At the outer end of each of a drone's four arms, something must take the knocks of parking and loading before the motor does. It fixes to a flat end face of the cast motor mount, 66 mm wide at its foot and 77 mm at its top, and reaching from 46 mm below the tube's axis to 63 mm above, where the motor's flange begins; two M4 threads lie on its centreline, 14 mm below and 8 mm above the axis. The motor's rim overhangs this face by 32 mm, there is no flight load, the part lives outdoors, and 8,000 are needed a year.

Unfilled PA6 gives and recovers where a stiffer, filled grade would crack. The guard is a moulded cup with 2.4 mm walls, open toward the mount. Its side walls stand just outside the end face and are free to give under a knock.

It swells from about 51 mm long in its lower half to about 59 mm near the top, which puts its nose some 27 mm beyond the motor's rim. It stops at 58 mm above the axis and so stays under the motor's flange.

The screws should not be the first thing to touch a wall. A recess 34 mm wide is sunk into the nose, and a slot 11 mm wide leads from it down to a 2.4 mm floor that bears on the mount. Both screw heads sit on that floor. The recess and slot are drafted outward and come off the tool with the nose. A notch of 20 × 22 mm opens the top.

CAD program (CadQuery, mm):

```python
"""Tip guard. A cup with a recess in its nose, and in that a slot for the two screws."""

import math
import cadquery as cq

WALL = 2.4  # of the mouldings
CLEAR = {3: 3.4, 4: 4.5, 5: 5.5, 6: 6.6, 8: 9}
GUARD_ROWS = [(-58, 38, 52), (-20, 39, 51), (14, 40, 52), (32, 41, 55), (46, 42, 59), (60, 42, 59)]  # z, half width, length
GUARD_Z, GUARD_R, GUARD_EDGE = (-56, 58), 19, 7
GUARD_SCREW_Z, GUARD_RECESS, GUARD_SLOT = (-14, 8), (34, -41, 21, 44), (11, -24, 17)  # width, bottom, top and the recess's floor
GUARD_NOTCH = (20, 22)  # width and length, in the top


def grown(plan, by):
    """A (width, bottom, top) rectangle with each side moved outward."""
    width, low, high = plan
    return width + 2 * by, low - by, high + by


def outline(points, radii, z=0, plane="XY"):
    """A polygon at a height over a plane, its corners rounded by one radius each."""
    ps, corners, edges = [cq.Vector(x, y, z) for x, y in points], [], []
    for before, p, after, r in zip(ps[-1:] + ps, ps, ps[1:] + ps[:1], radii):
        a, b = (before - p).normalized(), (after - p).normalized()
        half = a.getAngle(b) / 2
        if r:
            reach = r / math.tan(half)
            corners.append((p + a * reach, p + (a + b).normalized() * (r / math.sin(half) - r), p + b * reach))
        else:
            corners.append((p, p, p))
    for (start, middle, end), following, r in zip(corners, corners[1:] + corners[:1], radii):
        if r:
            edges.append(cq.Edge.makeThreePointArc(start, middle, end))
        edges.append(cq.Edge.makeLine(end, following[0]))
    return cq.Wire.assembleEdges(edges).moved(cq.Location(cq.Plane.named(plane)))


def tapered(plan, x0, x1, radius, draft):
    """A rounded rectangle from x0 that widens toward x1; its flat sides are true planes."""
    wires = []
    for x, by in [(x0, 0), (x1, (x1 - x0) * math.tan(math.radians(draft)))]:
        width, low, high = grown(plan, by)
        points = [(-width / 2, low), (width / 2, low), (width / 2, high), (-width / 2, high)]
        wires.append(outline(points, [radius] * 4, x, "YZ"))
    faces = []
    for side in cq.Solid.makeLoft(wires, True).Faces():
        curved = any(edge.geomType() == "CIRCLE" for edge in side.Edges())
        faces.append(side if curved else cq.Face.makeFromWires(side.outerWire()))
    return cq.Workplane(obj=cq.Solid.makeSolid(cq.Shell.makeShell(faces)))


def guard_form(wall=0.0):
    """A rounded nose that swells toward the top."""
    plans = [
        outline(
            [(-5, wall - half), (length - wall, wall + 1 - half), (length - wall, half - wall - 1), (-5, half - wall)],
            [0, GUARD_R - wall, GUARD_R - wall, 0],
            z,
        )
        for z, half, length in GUARD_ROWS
    ]
    (z0, z1), waist, head = GUARD_Z, GUARD_ROWS[0][2] + 1, GUARD_ROWS[-1][2] + 1
    side = outline(
        [(0, z0 + wall), (waist - wall, z0 + wall + 1.5), (head + 12, 0), (head - wall, z1 - wall - 3), (0, z1 - wall)],
        [0, 2 * GUARD_EDGE - wall, 0, 2 * GUARD_EDGE - wall, 0],
        plane="XZ",
    )
    profile = cq.Workplane("XZ").add(side).toPending().extrude(60, both=True)
    return cq.Workplane(obj=cq.Solid.makeLoft(plans, True)).intersect(profile)


recess, floor = GUARD_RECESS[:3], GUARD_RECESS[3]
well, nose = GUARD_SLOT, GUARD_ROWS[-1][2]
notch_width, notch_length = GUARD_NOTCH

screw_holes = (
    cq.Workplane("YZ")
    .pushPoints([(0, z) for z in GUARD_SCREW_Z])
    .circle(CLEAR[4] / 2)
    .extrude(WALL)
)
notch = (
    cq.Workplane("XY", origin=(0, 0, GUARD_Z[1]))
    .polyline([
        (0, -notch_width / 2),
        (notch_length, 1 - notch_width / 2),
        (notch_length, notch_width / 2 - 1),
        (0, notch_width / 2),
    ])
    .close()
    .extrude(6, both=True)
)

guard = (
    guard_form()
    .cut(guard_form(WALL))
    .union(tapered(grown(recess, 2), floor - 2, nose, 7, 2).intersect(guard_form(WALL / 2)))
    .union(tapered(grown(well, 2), 0, floor - 1, 5, 0.6))
    .cut(tapered(recess, floor, nose + 1, 5, 2))
    .cut(tapered(well, WALL, floor + 1, 3, 0.6))
    .cut(screw_holes)
    .cut(notch)
)

result = guard
```
